- A hand-worked bar across the mouth of a battery tunnel. It keeps a 14 kg battery from sliding out and swings up 90° to free it.
- Datum: the pivot, a shoulder screw 8 mm across and 6 mm long, which also holds two wave washers (0.5 to 0.9 mm each when pressed) and a 0.5 mm shim.
- Catch: a headed shoulder screw, 8 mm across and 5 mm long, 112 mm away at the same height.
- Detent: a sprung 3.5 mm ball, 14 mm above the catch.
- Open stop: an 8.5 mm screw head, 14.25 mm outboard of the pivot and 24 mm above it.
- Load: 265 N from the battery's 75 mm wide end, square to the bar, in a hard jolt.
- 1,000 a year.

The battery pushes on the flat of the bar, so this is a beam between two screws. With 265 N spread over the middle 75 mm of a 112 mm span, the bending moment is about 4.9 N m. A section of 20 × 4 mm sees 92 MPa in S235. Four millimetres also leaves the two wave washers 0.75 mm each on the pivot, so they drag lightly and the lever stays where it is put.

The far end has an open notch, 9.4 mm wide, that drops over the catch; its top rests on the 8 mm shoulder. The screw's head then holds the lever against the battery's push.

A hump above the notch carries a 2.5 mm hole for the ball, smaller than the ball so that it seats on the rim. The 20 mm width puts the raised lever's edge 10 mm from the pivot, exactly on the stop. It is laser-cut, its outline is broken by 0.3 mm on both faces, and then it is drilled for the detent and zinc-plated. A hand lifts it by these edges, and the laser leaves them sharp. The detent's rim stays unbroken, because the ball seats on it.

CAD program (CadQuery, mm):

```python
"""Battery lever. Lies across the battery's end; its notch drops over the catch screw, and the plunger's ball into the hole above."""

import cadquery as cq

PLATE_T = 4
LATCH_Y = 56
LATCH_W = 20
DETENT_RISE = 14
DETENT_D = 2.5
EDGE_BREAK = 0.3  # on the cut edges that a hand meets

span, eye = 2 * LATCH_Y, 8.2

head = (
    cq.Workplane("XY")
    .polyline([(span - 24, 0), (span + 14, 0), (span + 8, DETENT_RISE + 7), (span - 8, DETENT_RISE + 7)])
    .close()
    .extrude(PLATE_T)
    .edges("|Z")
    .edges(">Y")
    .fillet(7)
)
notch = (
    cq.Workplane("XY")
    .center(span, 4 - LATCH_W)
    .slot2D(2 * LATCH_W, 9.4, 90)
    .extrude(PLATE_T)
)

lever = (
    cq.Workplane("XY")
    .center(span / 2 + 3, 0)
    .slot2D(span + 6 + LATCH_W, LATCH_W)
    .extrude(PLATE_T)
    .union(head)
    .cut(notch)
)
# the outline only: the ball seats on the detent's sharp rim
lever = lever.faces("|Z").edges().chamfer(EDGE_BREAK)
lever = (
    lever.faces(">Z")
    .workplane(origin=(0, 0, 0))
    .hole(eye)
    .pushPoints([(span, DETENT_RISE)])
    .hole(DETENT_D)
)

result = lever
```
